- Lid of a pool robot's dry motor box; also carries the pump.
- Datum: pump axis, on the box's flange face; z up.
- Flange: 232 x 156.5 mm, y -77.5 to 79; opening inside it 202 x 126.5. Gasket 0.7 mm proud.
- Twenty 3.5 mm screws: x ±20, ±60, ±100 at y -72.5 and 74; (±110, -64); ±111 at y -18, 20.5, 59.
- Pump motor, from below: 42 x 55 mm, face at z 47, 12 mm pilot, three M3 shoulder screws (4 mm shoulder, 6 long, 1 of it inside the sealing washer under each head) on a 31 mm circle. Its 8 mm shaft goes up through two 8 x 18 x 7 seals. Heat 15 W.
- Pump duct: four feet at (±50, ±25), z 35, 3.5 mm screws.
- Two foam floats: x ±77, y -21, base z 8, bores 8.3 mm, 56 apart, 34 deep.
- M8 connectors: (-84, 53), (51, 53), (84, 53).
- Water pressure 24.5 kPa.
- 20,000 yearly.

PC-ABS is tough, holds its shape and moulds in one shot with all the posts.

The plate is 3 mm thick. Over the opening, water presses it down with 0.202 x 0.127 m x 24.5 kPa = 630 N, so crossed ribs 5 mm high stand on the wet side; the floats rest on them. Its sag has to be proved in a pressure test. A lip 3 mm deep centres the cover in the box.

The pump motor stands in a tower 52 mm across with 3 mm walls. Poured resin fills the gap round it, and 15 W x 0.003 / (0.2 x 0.0064 m²) gives about 35 K across the wall.

The tower's top is 5 mm thick at the motor's screws, to match their shoulders below the washers, so they clamp on the motor and not on plastic. A 23 mm boss above holds both seals.

The duct's four posts are cored from the dry side and blind, so they can't leak. So are the floats' posts, 36 mm high and about 0.4 mm over their bores.

The part in FreeCAD (millimetres):

```python
"""Box cover, drawn where it sits in the robot: the brief's datum lies at (0, 83, 115) here, z up."""

import FreeCAD as App
import Part
from FreeCAD import Vector
from math import cos, radians, sin, tan

THICK_WALL = 3
DRAFT = 0.6
SIDES = (1, -1)
UP = Vector(0, 0, 1)
DOWN = Vector(0, 0, -1)
BOSS, PILOT, CLEAR, PILOT_DEPTH = 7.6, 2.8, 3.9, 12.5  # for 3.5 mm thread-forming screws
BOX_HALF = 104
BOX_Y = (17.5, 150)
BOX_Z = (28, 115)
BOX_R = 7
FLANGE = 12
FLANGE_SCREWS = [*((x, y) for x in (20, 60, 100) for y in (10.5, 157)), (110, 19), *((111, y) for y in (65, 103.5, 142))]
MOTOR_PCD, MOTOR_PILOT, MOTOR_WALL, SCREW_SHOULDER = 31, (12, 3), 5, 4
SEAL, SEAL_BOSS = (8, 18, 7), 23  # the seals have the sizes of DIN 3760
SEAL_BOSS_Z = (3, MOTOR_WALL + 2 * SEAL[2] + 0.6)  # from the motor's face
PUMP_Y = 83
PUMP_FACE_Z = 162
PUMP_TOWER = 52
DUCT_LEGS = [(50, -25), (50, 25)]
DUCT_FOOT_Z = 150
OUTLETS, OUTLET_THREAD = {"Switch": (4, (-84, 136)), "Light": (6, (51, 136)), "Charger": (3, (84, 136))}, 8  # M8 connectors to IEC 61076-2-104: ways and place
FLOAT_AT = (77, 62)
FLOAT_Z = 123
FLOAT_PITCH = 56
FLOAT_POST = (8, 36)
BOX_LID_Z = BOX_Z[1] + THICK_WALL


def both(places):
    """The places, and their twins on the other side."""
    return [(side * x, *rest) for side in SIDES for x, *rest in places]


def polar(r, angle):
    return r * cos(radians(angle)), r * sin(radians(angle))


def lean(height, angle=DRAFT):
    return abs(height) * tan(radians(angle))


def peg(places, way, d, length, draft=DRAFT):
    """Round bosses, or the cores of holes: d across at each place, and narrowing along way."""
    if draft:
        return [Part.makeCone(d / 2, d / 2 - lean(length, draft), length, Vector(*place), way) for place in places]
    return [Part.makeCylinder(d / 2, length, Vector(*place), way) for place in places]


def pilots(places, d=PILOT, depth=PILOT_DEPTH):
    """Cored holes for thread-forming screws, with a lead-in; they go down from each place."""
    hole = turned([(0, 0), (d / 2 + 0.45, 0), (d / 2 + 0.05, -0.4), (d / 2 + 0.05 - lean(depth), -depth), (0, -depth)])
    return [hole.translated(Vector(*place)) for place in places]


def rectangle(x, y, z, r=0):
    """A rectangular wire at height z, with corners of radius r."""
    (x0, x1), (y0, y1) = x, y
    if not r:
        return Part.makePolygon([Vector(x0, y0, z), Vector(x1, y0, z), Vector(x1, y1, z), Vector(x0, y1, z), Vector(x0, y0, z)])
    corners = [(x0 + r, y0 + r, 180), (x1 - r, y0 + r, 270), (x1 - r, y1 - r, 0), (x0 + r, y1 - r, 90)]
    edges = []
    for i, (cx, cy, start) in enumerate(corners):
        nx, ny, following = corners[(i + 1) % 4]
        end = Vector(cx, cy, z) + Vector(*polar(r, start + 90), 0)
        edges.append(Part.makeCircle(r, Vector(cx, cy, z), UP, start, start + 90))
        edges.append(Part.makeLine(end, Vector(nx, ny, z) + Vector(*polar(r, following), 0)))
    return Part.Wire(edges)


def slab(x, y, z, r=0, draft=0):
    """A block over three spans, with corners of radius r; it narrows from the first end of its span along z to the second."""
    wires = []
    for level, inset in zip(z, (0, lean(z[1] - z[0], draft))):
        wires.append(rectangle((x[0] + inset, x[1] - inset), (y[0] + inset, y[1] - inset), level, max(r - inset, 0.3) if r else 0))
    return Part.makeLoft(wires, True, True)


def span(middle, size):
    return middle - size / 2, middle + size / 2


def turned(profile):
    """Revolves the points (r, z) about Z."""
    points = [Vector(r, 0, z) for r, z in profile]
    return Part.Face(Part.makePolygon(points + points[:1])).revolve(Vector(0, 0, 0), UP, 360)


def box_outline(grow, z0, z1, draft=0, r=None):
    return slab(span(0, 2 * (BOX_HALF + grow)), (BOX_Y[0] - grow, BOX_Y[1] + grow), (z0, z1), r or BOX_R + grow, draft)


def motor_screws():
    return [polar(MOTOR_PCD / 2, angle) for angle in (90, 210, 330)]


def shaft_exit():
    """What is cored where a motor's shaft leaves the block: pilot, seat of two lip seals, and screw holes. The motor's face is at z = 0."""
    outside = SEAL[1]
    seat, end = MOTOR_WALL, SEAL_BOSS_Z[1]
    bore = turned([(0, -1), (MOTOR_PILOT[0] / 2 + 0.05, -1), (MOTOR_PILOT[0] / 2 + 0.1, seat), (outside / 2, seat), (outside / 2, end - 0.6), (outside / 2 + 0.3, end), (0, end)])
    return [bore] + peg([(*at, -1) for at in motor_screws()], UP, SCREW_SHOULDER + 0.1, seat + 1, 0)


def tower_room():
    return peg([(0, PUMP_Y, BOX_Z[1] - 1)], UP, PUMP_TOWER - 2 * THICK_WALL, PUMP_FACE_Z - BOX_Z[1] + 1, 1)


def float_posts():
    return [(side * FLOAT_AT[0], FLOAT_AT[1] + dy) for side in SIDES for dy in (-FLOAT_PITCH / 2, FLOAT_PITCH / 2)]


def duct_legs():
    return [(x, PUMP_Y + y) for x, y in both(DUCT_LEGS)]


under, top = BOX_Z[1], BOX_LID_Z
cover = box_outline(FLANGE, under, top, 1, 14)
# a lip that centres it, and ribs against the water's pressure
lip = box_outline(-THICK_WALL - 0.3, under, under - 3, 3).cut(box_outline(-THICK_WALL - 2.3, under - 3, under))
cover = cover.fuse(lip).removeSplitter()
ribs = [slab(span(0, 2 * BOX_HALF), span(y, 2.2), (top, FLOAT_Z), 0, 1) for y in (20, 54, 83, 120, 147)]
ribs += [slab(span(x, 2.2), (20, 147), (top, FLOAT_Z), 0, 1) for x in (-66, -36, 36, 66)]
cover = cover.fuse(ribs).removeSplitter()
# tower for the pump motor, with the boss of its seals
cover = cover.fuse(peg([(0, PUMP_Y, top)], UP, PUMP_TOWER, PUMP_FACE_Z + THICK_WALL - top, 1)).removeSplitter()
cover = cover.fuse(peg([(0, PUMP_Y, PUMP_FACE_Z)], UP, SEAL_BOSS, SEAL_BOSS_Z[1])).removeSplitter()
cover = cover.fuse(peg([(x, PUMP_Y + y, PUMP_FACE_Z) for x, y in motor_screws()], UP, 8.6, MOTOR_WALL)).removeSplitter()
cover = cover.cut(tower_room())
cover = cover.cut([core.translated(Vector(0, PUMP_Y, PUMP_FACE_Z)) for core in shaft_exit()])
# posts for duct and floats, cored from the dry side
posts = peg([(x, y, top) for x, y in duct_legs()], UP, BOSS + 1.2, DUCT_FOOT_Z - top)
posts += peg([(x, y, top) for x, y in float_posts()], UP, FLOAT_POST[0] + 0.8, FLOAT_POST[1])
cover = cover.fuse(posts).removeSplitter()
holes = peg([(x, y, under) for x, y in duct_legs()], UP, 4.6, DUCT_FOOT_Z - under - PILOT_DEPTH - 2.5)
holes += peg([(x, y, under) for x, y in float_posts()], UP, 4.6, FLOAT_POST[1])
holes += pilots([(x, y, DUCT_FOOT_Z) for x, y in duct_legs()])
holes += peg([(x, y, top) for x, y in both(FLANGE_SCREWS)], DOWN, CLEAR, THICK_WALL, 0)
holes += peg([(*at, top) for _, at in OUTLETS.values()], DOWN, OUTLET_THREAD + 0.2, THICK_WALL, 0)
cover = cover.cut(holes).removeSplitter()

result = cover
Part.show(result)
```
